Job: the signal socket on top of a motor, carrying 5 V and data, sealed against washdown with the plug on.

Take the centre of its underside as origin, x along the shaft, y across, z up. Below lies a gasket, 1.6 mm free, to be squeezed to 1.2; its ends are notched to a 4 mm circle round the screws. The plastic seat under it has a 5.2 x 9.4 opening. Two M2 jack screws at y ±7.9 hold the part; their heads are 3.5 mm across and the plug screws into them.

The plug's nose fills 5 x 9.6 mm, with both corners on the +x side cut off at 45° by 1.3 mm. It goes in 3.5 mm, down to the pins' collars.

Seven 1 mm pins with collars 1.6 mm across and 0.4 mm thick are pressed in from above: x -1 at y ±3.3 and ±1.1; x 1 at y 0 and ±2.2. Their knurls end 1.6 mm below the collar. It runs at up to 100 °C. We need 100,000 a year.

Pins pressed into plastic need a stiff grip that lasts at 100 °C, so the body is moulded in PBT-GF30 V0. It parts at its foot and needs no slide.

The flange is 1.6 mm thick, just the length that the pins' knurls use. Their holes are 0.98 mm for a 1 mm pin. Narrow wings, 5 mm wide, carry the screws out to 22 mm overall, while the middle is 8.7 x 16.4 mm over the gasket.

Under each screw stands a stop, 3.8 mm across and 1.2 mm high. It meets the seat in the gasket's notch, so the squeeze is 25% however hard the screw is turned.

The shroud has 1 mm walls round the 5 x 9.6 mm nose and rises to 5.5 mm. That is 3.9 mm above the flange; the pins' collars take 0.4 mm of it, which leaves the 3.5 mm of entry. Two corner keys on one side match the plug's cut corners, so it can't go in reversed.

The model, in CadQuery:

```python
"""Encoder connector."""

import math
import cadquery as cq

PRESS = 0.02
FIT_DRAFT = 0.6
ENC_BODY, ENC_WINGS, ENC_FLANGE_T = (8.7, 16.4), (5, 22), 1.6
ENC_GASKET_FITTED = 1.2
ENC_SHROUD, ENC_SHROUD_WALL, ENC_H = (7, 11.6), 1, 5.5
ENC_SCREW_Y = 7.9
ENC_CONTACTS = [(-1, -3.3), (-1, -1.1), (-1, 1.1), (-1, 3.3), (1, -2.2), (1, 0), (1, 2.2)]
STOP_D = 3.8
SIGNAL_PIN = dict(d=1, collar=1.6, collar_t=0.4, shank=3.2, pin=3.7)


def at_z(z):
    return cq.Workplane("XY", origin=(0, 0, z))


def drafted(size, radius, height, z=0.0):
    """A block with rounded corners drawn up by height, its walls leaning in by FIT_DRAFT."""
    plan = cq.Sketch().rect(*size).vertices().fillet(radius)
    return at_z(z).placeSketch(plan).extrude(height, taper=FIT_DRAFT)


inside = [side - 2 * ENC_SHROUD_WALL for side in ENC_SHROUD]
shroud_h = ENC_H - ENC_FLANGE_T
flare = shroud_h * math.tan(math.radians(FIT_DRAFT))    # the socket widens by this on each side towards its mouth
key = 1.8 / math.sqrt(2) + (2 - math.sqrt(2)) * flare

mouth = (
    cq.Sketch()
    .rect(inside[0] + 2 * flare, inside[1] + 2 * flare)
    .vertices("<X")
    .fillet(0.5 + flare)
    .reset()
    .vertices(">X")
    .chamfer(key)        # two keys that turn the plug one way
    .reset()
)
socket = at_z(ENC_H).placeSketch(mouth).extrude(-shroud_h, taper=FIT_DRAFT)
shroud = drafted(ENC_SHROUD, 1.5, shroud_h, ENC_FLANGE_T).cut(socket)

screws = [(0, -ENC_SCREW_Y), (0, ENC_SCREW_Y)]
stops = at_z(0).pushPoints(screws).circle(STOP_D / 2).extrude(-ENC_GASKET_FITTED)

body = (
    drafted(ENC_BODY, 0.6, ENC_FLANGE_T)
    .union(drafted(ENC_WINGS, 0.6, ENC_FLANGE_T))
    .union(shroud)
    .union(stops)
    .copyWorkplane(at_z(ENC_H))
    .pushPoints(ENC_CONTACTS)
    .hole(SIGNAL_PIN["d"] - PRESS)
    .copyWorkplane(at_z(ENC_H))
    .pushPoints(screws)
    .hole(2.2)
)

result = body
```
